The tail of a light two-wheeled robot rests on a small swivelling castor, and this is its roller. It turns on a fixed 3 mm steel pin, 9 mm above the floor, between fork cheeks 7.6 mm apart; the fork's crown is 20 mm above the floor. The load is about 3 N, at up to 200 rpm, on indoor floors with dust and edges of 3 mm. The castor swings round whenever the robot reverses, so the roller also scrubs sideways. Ten a year are enough.

The pin's height sets the diameter at 18 mm, which leaves 2 mm under the crown.

At 3 N the choice of material is about friction. Acetal runs on a steel pin without a bush, doesn't mark floors and slides easily when the castor swings round. Turning it from bar is a short job at this number.

It is 7 mm wide, so 0.3 mm stays free at each cheek. The edges are chamfered by 1 mm, so that they don't catch on a floor joint as the roller scrubs round. The bore is reamed to 3.1 mm, with small lead-ins for the pin. On a 3 mm edge it needs a push of about 6.7 / 6 x 3 = 3.4 N, from √(9² − 6²) = 6.7 mm.

The model, in build123d:

```python
"""Castor roller, stood on one end face at z = 0 with its axis along z. On the robot the axis lies level, 9 mm above the floor."""

from build123d import *

LEAD_IN = 0.3  # at the mouths of the bores
PIN_RUN_D = 3.1
ROLLER_D, ROLLER_W, ROLLER_CHAMFER = 18, 7, 1
LOW = (Align.CENTER, Align.CENTER, Align.MIN)


def bore(d, length, lead=LEAD_IN):
    """The room of a hole from z = 0 up, with a lead-in at both ends."""
    with BuildPart() as room:
        with BuildSketch(Plane.XZ):
            Polygon((0, 0), (d / 2 + lead, 0), (d / 2, lead), (d / 2, length - lead), (d / 2 + lead, length), (0, length), align=None)
        revolve(axis=Axis.Z)
    return room.part


with BuildPart() as roller:
    Cylinder(ROLLER_D / 2, ROLLER_W, align=LOW)
    chamfer(roller.edges().filter_by(GeomType.CIRCLE), ROLLER_CHAMFER)
    add(bore(PIN_RUN_D, ROLLER_W), mode=Mode.SUBTRACT)

result = roller.part
```
